This is the inner half of a robotic mower's wheel gearbox. It carries the motor and closes the opening in the chassis. Two per mower, 300,000 a year.

Datum: the axle's axis at the case's back; z points to the wheel, x to the motor.
- Axle: 608 bearing (22 x 7) at z 5 to 12, loaded with up to 390 N. Its gear, 92 mm across, turns beyond z 19.
- Idler: fixed 5 mm pin at x 57; its wheel is 45 mm across and starts at z 11.
- Motor: at x 87, 36 mm across, behind the back face; centring boss 22 x 2, four M3 on a 28 mm circle.
- Chassis: a collar round the motor, bore 39.4, with a 42.3 mm seat 4.3 deep for an O-ring 39 x 2; three 9 mm bosses, 1 high, at (-23, 0) and (52, ±13), with pilots for 3.9 x 13 sealing screws, which have an O-ring under the head.
- Outer half: meets this one at z 16, with screws at (-43.5, ±37.6), (20, ±52.6) and (87, ±29.6).

Water jets reach the outside. Grease stays inside. The case may rock slightly under the wheel's load.

Three shafts must keep their distances under load, so one stiff piece holds all three. I choose nylon with 30% glass, injection moulded, with 3 mm walls and floor.

The outline follows the gears, about 3 mm clear of the large one. The bearing's seat is 22.04 mm wide, a push fit by hand, in a boss with 3 mm round it. The idler pin is pressed 9 mm deep into a 4.96 mm bore.

A face seal at the chassis would open when the case rocks. Instead a spigot 7 mm long, 39.2 mm outside, enters the collar, and the O-ring seals radially round it: a 1.55 mm gap squeezes the 2 mm cord by 22%. The spigot's end tapers at 20° to lead the ring on, and a shoulder pushes it home.

At the open side, a groove 1.15 mm deep takes a 1.5 mm cord, and a rim 2 mm high centres the outer half. The chassis screws go in from inside the case, before the two larger gears. The O-ring under each head closes its hole to water and grease.

CAD program (CadQuery, mm):

```python
"""Gear case. The inner half: it carries the motor, and is screwed to the chassis through its floor before the two larger gears go in."""

import math
import cadquery as cq


def tan(degrees):
    return math.tan(math.radians(degrees))


def on_circle(radius, degrees, centre=(0, 0)):
    return centre[0] + radius * math.cos(math.radians(degrees)), centre[1] + radius * math.sin(math.radians(degrees))


WALL = 3
WALL_CORNER = WALL / 2
DRAFT = 1
RIB_DRAFT = 0.6
CASE_PILOT = 3.2
CASE_HOLE = 4.4
FACE_GROOVE = 1.15  # depth of the groove for an O-ring with a cord of 1.5
SEAL_LEAD_IN = 20  # degrees: every edge that an O-ring is pushed over (ISO 3601-2)
DRIVE_SPIGOT = (9, 1)
DRIVE_SCREW_Z = 4.5
FIRST_STAGE, SECOND_STAGE = (1, 17, 43), (1.5, 17, 59)  # module and teeth
CLUSTER_Z = (11, 17.8, 25.8)
IDLER_REACH = SECOND_STAGE[0] * (SECOND_STAGE[1] + SECOND_STAGE[2]) / 2
MOTOR_REACH = IDLER_REACH + FIRST_STAGE[0] * (FIRST_STAGE[1] + FIRST_STAGE[2]) / 2
CASE_PLAN = [(-52, -73, 50), (MOTOR_REACH + 24, -17, 22), (MOTOR_REACH + 24, 17, 22), (-52, 73, 50)]  # x, y and corner radius
CASE_SPLIT = 16
CASE_FLANGE, CASE_GROOVE = 2, (-1.6, 0.4)  # measured outward from the plan
CASE_EARS = [(x, s * y) for x, y in ((-43.5, 37.6), (20, 52.6), (87, 29.6)) for s in (1, -1)]
DRIVE_MOUNTS = [(-23, 0), (52, 13), (52, -13)]
WHEEL_MOTOR_PCD = 28
MOTOR_SPIGOT, MOTOR_SHOULDER = (36.4, 39.2, 7), (41.8, 1.5)  # on the case's back, round the motor: bore, outside and length; the step that pushes its O-ring home
AXLE_STEPS = (5, 12, 30, 32, 51, 74.9, 90)
SEAT_PLAY = 0.04  # the bearings are tight on the turning axle, and are pushed into their seats by hand
BEARINGS = {6001: (12, 17.1, 28, 8), 608: (8, 12.5, 22, 7)}  # bore, inner ring, outside, width
ORIGIN = [(0, 0)]


def outline(corners, z, grow=0.0):
    """The wire round a convex, counterclockwise plan with rounded corners, grown all round, at height z."""
    points = [cq.Vector(x, y, z) for x, y, _ in corners]
    count, arcs = len(points), []
    for k, point in enumerate(points):
        into = (point - points[k - 1]).normalized()
        out = (points[(k + 1) % count] - point).normalized()
        half_turn = into.getAngle(out) / 2
        outward = (into - out).normalized()
        point = point + outward * (grow / math.cos(half_turn))
        r = corners[k][2] + grow
        reach = r * math.tan(half_turn)
        arcs.append((point - into * reach, point - outward * (r * (1 / math.cos(half_turn) - 1)), point + out * reach))
    edges = []
    for k, arc in enumerate(arcs):
        edges.append(cq.Edge.makeThreePointArc(*arc))
        edges.append(cq.Edge.makeLine(arc[-1], arcs[(k + 1) % count][0]))
    return cq.Wire.assembleEdges(edges)


def prism(corners, z0, z1, draft=DRAFT, grow=0.0):
    """A drafted block: true to the outline at z0, narrower toward z1."""
    wires = [outline(corners, z0, grow), outline(corners, z1, grow - abs(z1 - z0) * tan(draft))]
    return cq.Workplane(obj=cq.Solid.makeLoft(wires, True))


def turned(section, places):
    """Round bodies with this (radius, z) half section."""
    body = cq.Workplane("XZ").polyline(section).close().revolve(360, (0, 0, 0), (0, 1, 0)).val()
    return cq.Workplane("XY").pushPoints(places).eachpoint(lambda loc: body.moved(loc))


def pegs(places, d, z0, z1, draft=RIB_DRAFT):
    """Round pins of diameter d at z0, narrower toward z1."""
    return turned([(0, z0), (d / 2, z0), (d / 2 - abs(z1 - z0) * tan(draft), z1), (0, z1)], places)


def rooted_boss(x, d, z0, z1, root=WALL_CORNER):
    """A round boss; root is the radius with which it stands on a face at z0."""
    flare = d / 2 + root + 0.2
    reach = root * tan((90 - RIB_DRAFT) / 2)
    return (
        cq.Workplane("XZ")
        .moveTo(0, z0 - 0.5)
        .lineTo(flare, z0 - 0.5)
        .lineTo(flare, z0)
        .lineTo(d / 2 + reach, z0)
        .tangentArcPoint(on_circle(reach, 90 + RIB_DRAFT, (d / 2, z0)), relative=False)
        .lineTo(d / 2 - (z1 - z0) * tan(RIB_DRAFT), z1)
        .lineTo(0, z1)
        .close()
        .revolve(360, (0, 0, 0), (0, 1, 0))
        .translate((x, 0, 0))
    )


def seats(places, d, z0, z1, lead_in=0.5):
    """Straight bores that are open at z0, with a chamfer there."""
    step = math.copysign(lead_in, z1 - z0)
    return turned([(0, z0), (d / 2 + lead_in, z0), (d / 2, z0 + step), (d / 2, z1), (0, z1)], places)


def outward(x, y):
    """The way from the nearest point of the case's plan to a screw beside its long sides or large corners."""
    (x0, y0, _), (x1, y1, r) = CASE_PLAN[2:]
    side = math.atan2(x0 - x1, y1 - y0)  # square to the long side
    centre = x1 + r, y1 - r / math.tan(side / 2)
    angle = max(side, math.atan2(abs(y) - centre[1], x - centre[0]))
    return cq.Vector(math.cos(angle), math.copysign(math.sin(angle), y), 0)


def ear(at, half_width):
    """The outline of a round-ended lug that reaches from a screw into the case."""
    way = outward(*at)
    across = cq.Vector(-way.y, way.x, 0) * half_width
    root, tip = cq.Vector(*at, 0) - way * 12, cq.Vector(*at, 0) + way * half_width
    return [(p.x, p.y, half_width - 0.5) for p in (root - across, tip - across, tip + across, root + across)]


motor, (bore, outside, length) = [(MOTOR_REACH, 0)], MOTOR_SPIGOT
motor_screws = [on_circle(WHEEL_MOTOR_PCD / 2, a, (MOTOR_REACH, 0)) for a in (45, 135, 225, 315)]

# shell, with its flange and ears
case = prism(CASE_PLAN, CASE_SPLIT, 0).edges("<Z").fillet(1.5)
case = case.union(prism(CASE_PLAN, CASE_SPLIT, CASE_SPLIT - WALL, grow=CASE_FLANGE))
underside = case.faces("|Z").faces("<Z[1]").val()
case = case.newObject(underside.innerWires()[0].Edges()).fillet(WALL_CORNER)
for at in CASE_EARS:
    case = case.union(prism(ear(at, 4.2), CASE_SPLIT, 3))
case = case.cut(prism(CASE_PLAN, CASE_SPLIT, WALL, grow=-WALL).edges("<Z").fillet(WALL_CORNER))

# O-ring groove and register
groove = prism(CASE_PLAN, CASE_SPLIT, CASE_SPLIT - FACE_GROOVE, 2, CASE_GROOVE[1]).cut(
    prism(CASE_PLAN, CASE_SPLIT, CASE_SPLIT - 2, -2, CASE_GROOVE[0])
)
register = prism(CASE_PLAN, CASE_SPLIT, CASE_SPLIT + 2, 2, CASE_GROOVE[0]).cut(
    prism(CASE_PLAN, CASE_SPLIT, CASE_SPLIT + 3, -2, -WALL)
)
case = case.cut(groove).union(register)
case = case.edges().filter(lambda e: abs(e.Center().z - (CASE_SPLIT - FACE_GROOVE)) < 0.01).fillet(0.4)

# bosses on the floor, and their bores
case = (
    case.union(rooted_boss(0, 28, WALL, AXLE_STEPS[1]))
    .union(rooted_boss(IDLER_REACH, 10, WALL, CLUSTER_Z[0] - 0.2))
    .union(pegs(DRIVE_MOUNTS, 12, WALL, DRIVE_SCREW_Z))
)
bearing_seat = (
    seats(ORIGIN, BEARINGS[608][2] + SEAT_PLAY, AXLE_STEPS[1], AXLE_STEPS[0] - 0.3)  # seat of a 608 bearing, with end play
    .edges("<Z")
    .fillet(0.3)  # the most that the bearing's own corner allows
)
case = (
    case.cut(bearing_seat)
    .cut(pegs(ORIGIN, 18.6, AXLE_STEPS[0], WALL, 0).edges("<Z").fillet(WALL_CORNER))
    .cut(seats([(IDLER_REACH, 0)], 4.96, CLUSTER_Z[0] - 0.2, 1.5))
    .cut(seats(DRIVE_MOUNTS, DRIVE_SPIGOT[0] + 0.5, 0, DRIVE_SPIGOT[1], 0.3))
    .cut(pegs(DRIVE_MOUNTS, CASE_HOLE, 0, DRIVE_SCREW_Z, 0))
    .cut(pegs(CASE_EARS, CASE_PILOT, CASE_SPLIT, 5))
)

# motor spigot
case = (
    case.union(pegs(motor, MOTOR_SHOULDER[0], 0, -MOTOR_SHOULDER[1]))
    .union(pegs(motor, outside, 0, 1 - length, 0))  # the O-ring seals round it, in the chassis's collar
    .union(pegs(motor, outside, 1 - length, -length, SEAL_LEAD_IN))
    .cut(pegs(motor, bore, 0, -length, -RIB_DRAFT))
    .cut(seats(motor, 22.1, 0, 4))
    .cut(pegs(motor_screws, 3.4, -1, 4, 0))
)

result = case
```
